- Locates and stops one floor-standing pallet on the right of a palletizing platform. 200 a year; pallets arrive askew by truck.
- Datum: platform centreline x 0, frame front y 0, floor z 0, innermost setting.
- Slides out 110 mm in steps of 22, between bars at z 120 and a deck 5 mm above them. An edge at x 70 stops it (x 145 from y 750 to 994).
- Must pass 10 mm spacers at x 195, y 322, 540, 1014, 1240 and 1562, and at (275, 322); M6 clamp screws at x 275 on the last four lines.
- Two 6 mm pins set it, at (275, 352) and (300, 1534).
- Pallet side at x 346, rear at y 1480, against 10 mm pads on M6 pairs 30 apart.
- A sensor looks out at y 831, z 22.
- Floor anchors at (307, 391) and (307, 1191) must be reached from above through 30 mm openings at the two widest settings.
- Stop load: 2000 N rearward at x 383, z 50. Gussets 4 mm thick can be welded at x 383 and 411, and a 12 mm brace under the guide, clear of the bars, from x 235 to the inner gusset between y 1264 and 1574.

The 5 mm gap suggests 4 mm S235, laser cut and bent, which slides with 1 mm of play. The wall's outer face stands at x 336 and the stop's at y 1490, so the pads fill the last 10 mm.

Five cross slots pass the spacers and clamp screws. Only the rear one guides, at 10.3 wide; the others are 12, so the spacers needn't all line up. Two rows of six 6.2 mm holes, 22 apart, take the pins and keep the guide parallel.

At the front the wall turns in by 28° over 92 mm to lead askew pallets. Its lower edge clears the floor by 3 mm, and a notch lets the sensor see out.

The stop is bent down from a rear wing. Alone, it would see 2000 x 54 / 160 = 675 MPa where a window leaves 60 x 4 mm, nearly three times yield. So the wing has slots for the tabs of two gussets behind it.

The gussets alone don't save the stop. They pass its moment, 2000 x 72 = 144,000 N mm, into the wing's neck beside the wall, 76 x 4 mm, and twist it: 3 x 144,000 / (76 x 4²) = 355 MPa in shear, where S235 yields at 136. So the 12 mm brace must be welded under the guide and to the inner gusset before a pallet meets the stop; it takes the blow to the last two bars.

CAD program (CadQuery, mm):

```python
"""Pallet guide right."""

from math import cos, radians, sin, tan
import cadquery as cq

BASE_HALF = 327
BASE_LENGTH = 1582
BEAM_W = 40
BEAM_H = 100
BAR_W, BAR_H = 40, 20
GUIDE_T = 4
BAR_TOP = BEAM_H + BAR_H
GUIDE_TOP = BAR_TOP + GUIDE_T
STATIONS, REAR_STATION = (322, 540, 1014, 1240), BASE_LENGTH - BAR_W / 2  # cross bars, deck screws and guide slots
DECK_SCREW_X = (195, 275)
SPACER_D, SLOT_PLAY, SLOT_FREE = 10, 0.3, 2  # a guide runs on its rear spacer; the other slots stand clear of theirs
SEAT_Y = (745, STATIONS[2] - BAR_W / 2)
ANCHOR_Y = 400
ANCHOR_ACCESS = 30
GUIDE_X, GUIDE_INNER, GUIDE_GAP = 336, 70, 3  # at the least width
GUIDE_STEP, GUIDE_SETTINGS = 22, 6
GUIDE_OUT, GUIDE_TRAVEL = 4 * GUIDE_STEP, (GUIDE_SETTINGS - 1) * GUIDE_STEP
INDEX_PINS, INDEX_HOLE = ((275, 352), (300, 1534)), 6.2  # two pins set a guide, and keep it parallel
GUIDE_WALL_END, SLOT_END = 1362, 315
FLARE_Y, FLARE_ANGLE, FLARE_LENGTH, FLARE_TOP = -10, 28, 92, 80
STOP_Y, STOP_X, WING_X = 1490, (334, 432), 446
STOP_GUSSETS, GUSSET_TAB, STOP_PAD_Z = (383, 411), (16, 42), 50  # the gussets' tabs show on top of the wing
GUIDE_CORNER = 8  # on the stop and the flare
PAD_L = 80
PAD_SCREWS = 30
PAD_Y = (338, 1136)
PAD_Z = 42
PEDESTAL_FOOT = (280, 240, 20)

ANCHORS = [(BASE_HALF - BEAM_W / 2, BASE_LENGTH / 2 + way * ANCHOR_Y) for way in (-1, 1)]
PAD_HALF = PEDESTAL_FOOT[0] / 2 + 5  # the edge that stops the guide stands this far out beside the pedestal
PAD_HOLES = [way * PAD_SCREWS / 2 for way in (-1, 1)]

t, turn = GUIDE_T, 2 * GUIDE_T
edge, end = GUIDE_X - turn, BASE_LENGTH - 2
middle, stop_x = BASE_LENGTH / 2, sum(STOP_X) / 2
relief = STOP_Y + turn + 6
seat = (SEAT_Y[0], SEAT_Y[1] + 4)

# top plate
top = (
    cq.Workplane("XY", origin=(0, 0, BAR_TOP))
    .polyline([
        (GUIDE_INNER, 2), (edge, 2), (edge, GUIDE_WALL_END), (edge - 6, GUIDE_WALL_END),
        (edge - 6, relief), (STOP_X[0], relief), (STOP_X[0], STOP_Y + turn),
        (STOP_X[1], STOP_Y + turn), (STOP_X[1], relief), (WING_X, relief),
        (WING_X, end), (GUIDE_INNER, end),
        (GUIDE_INNER, seat[1]), (PAD_HALF + 5, seat[1]), (PAD_HALF + 5, seat[0]), (GUIDE_INNER, seat[0]),
    ])
    .close()
    .extrude(t)
)
top = top.edges("|Z and >X and >Y").fillet(25)
top = top.edges("|Z").edges(
    cq.selectors.BoxSelector((GUIDE_INNER - 1, seat[0] - 1, 0), (PAD_HALF + 6, seat[1] + 1, GUIDE_TOP))
).fillet(5)
top = top.edges("|Z").edges(
    cq.selectors.NearestToPointSelector((edge - 6, relief, BAR_TOP + t / 2))
    + cq.selectors.NearestToPointSelector((WING_X, relief, BAR_TOP + t / 2))
).fillet(5)

inner = DECK_SCREW_X[0] - GUIDE_TRAVEL - SPACER_D / 2
rear_end = DECK_SCREW_X[1] + SPACER_D / 2
top = (
    top.faces(">Z").workplane(origin=(0, 0, 0))
    .pushPoints([((inner + SLOT_END) / 2, y) for y in STATIONS])
    .slot2D(SLOT_END - inner, SPACER_D + SLOT_FREE)
    .cutThruAll()
    .pushPoints([((inner + rear_end) / 2, REAR_STATION)])
    .slot2D(rear_end - inner, SPACER_D + SLOT_PLAY)
    .cutThruAll()
    .pushPoints([(x - k * GUIDE_STEP, y) for x, y in INDEX_PINS for k in range(GUIDE_SETTINGS)])
    .hole(INDEX_HOLE)
    # over the floor anchors at the two widest settings
    .pushPoints([(x - (GUIDE_TRAVEL + GUIDE_OUT) / 2, y) for x, y in ANCHORS])
    .slot2D(GUIDE_TRAVEL - GUIDE_OUT + ANCHOR_ACCESS, ANCHOR_ACCESS)
    .cutThruAll()
    .pushPoints([(x, STOP_Y + t + sum(GUSSET_TAB) / 2) for x in STOP_GUSSETS])
    .rect(t + 0.4, GUSSET_TAB[1] - GUSSET_TAB[0] + 0.4)
    .cutThruAll()
)

# side wall
wall = (
    cq.Workplane("XZ", origin=(0, 2, 0))
    .moveTo(GUIDE_X, GUIDE_GAP)
    .lineTo(GUIDE_X, GUIDE_TOP - turn)
    .tangentArcPoint((edge, GUIDE_TOP), relative=False)
    .lineTo(edge - 1, GUIDE_TOP)
    .lineTo(edge - 1, BAR_TOP)
    .lineTo(edge, BAR_TOP)
    .tangentArcPoint((GUIDE_X - t, GUIDE_TOP - turn), relative=False)
    .lineTo(GUIDE_X - t, GUIDE_GAP)
    .close()
    .extrude(-(GUIDE_WALL_END - 2))
    .faces(">X").workplane(origin=(0, 0, 0))
    .pushPoints([(y + dy, PAD_Z) for y in PAD_Y for dy in PAD_HOLES])
    .hole(6)
)
# the sensor looks through here
window = (
    cq.Workplane("YZ", origin=(edge, 0, 0))
    .polyline([(middle - 70, 0), (middle + 70, 0), (middle + 54, 38), (middle - 54, 38)])
    .close()
    .extrude(turn)
    .edges("|X and >Z").fillet(8)
)
wall = wall.cut(window)

# flare
ahead = cq.Vector(-sin(radians(FLARE_ANGLE)), -cos(radians(FLARE_ANGLE)), 0)
inward = cq.Vector(ahead.y, -ahead.x, 0) * t
corner = cq.Vector(GUIDE_X, FLARE_Y, 0)
bend = turn * tan(radians(FLARE_ANGLE / 2))
tip, bend_start = corner + ahead * FLARE_LENGTH, corner + ahead * bend
tip_in, bend_in = tip + inward, bend_start + inward
flare = (
    cq.Workplane("XY", origin=(0, 0, GUIDE_GAP))
    .moveTo(tip.x, tip.y)
    .lineTo(bend_start.x, bend_start.y)
    .tangentArcPoint((GUIDE_X, FLARE_Y + bend), relative=False)
    .lineTo(GUIDE_X, 4)
    .lineTo(GUIDE_X - t, 4)
    .lineTo(GUIDE_X - t, FLARE_Y + bend)
    .tangentArcPoint((bend_in.x, bend_in.y), relative=False)
    .lineTo(tip_in.x, tip_in.y)
    .close()
    .extrude(FLARE_TOP - GUIDE_GAP)
    .faces("<Y").edges("not |Z").fillet(GUIDE_CORNER)
)
pad_centre = corner + ahead * (FLARE_LENGTH - PAD_L / 2 - 2) + cq.Vector(0, 0, PAD_Z)
flare = flare.cut(
    cq.Workplane(cq.Plane(origin=pad_centre, xDir=ahead, normal=inward * -1))
    .pushPoints([(dx, 0) for dx in PAD_HOLES])
    .circle(3)
    .extrude(-t)
)

# stop
stop = (
    cq.Workplane("YZ", origin=(STOP_X[0], 0, 0))
    .moveTo(STOP_Y, GUIDE_GAP)
    .lineTo(STOP_Y, GUIDE_TOP - turn)
    .tangentArcPoint((STOP_Y + turn, GUIDE_TOP), relative=False)
    .lineTo(STOP_Y + turn + 1, GUIDE_TOP)
    .lineTo(STOP_Y + turn + 1, BAR_TOP)
    .lineTo(STOP_Y + turn, BAR_TOP)
    .tangentArcPoint((STOP_Y + t, GUIDE_TOP - turn), relative=False)
    .lineTo(STOP_Y + t, GUIDE_GAP)
    .close()
    .extrude(STOP_X[1] - STOP_X[0])
    .faces("<Z").edges("|Y").fillet(GUIDE_CORNER)
    .faces("<Y").workplane(origin=(0, 0, 0))
    .pushPoints([(stop_x + dx, STOP_PAD_Z) for dx in PAD_HOLES])
    .hole(6)
)
stop = stop.cut(
    cq.Workplane("XY")
    .box(38, 3 * t, 9)
    .edges("|Y").fillet(4)
    .translate((stop_x, STOP_Y + t / 2, 103.5))
)

result = top.union(wall).union(flare).union(stop)
```
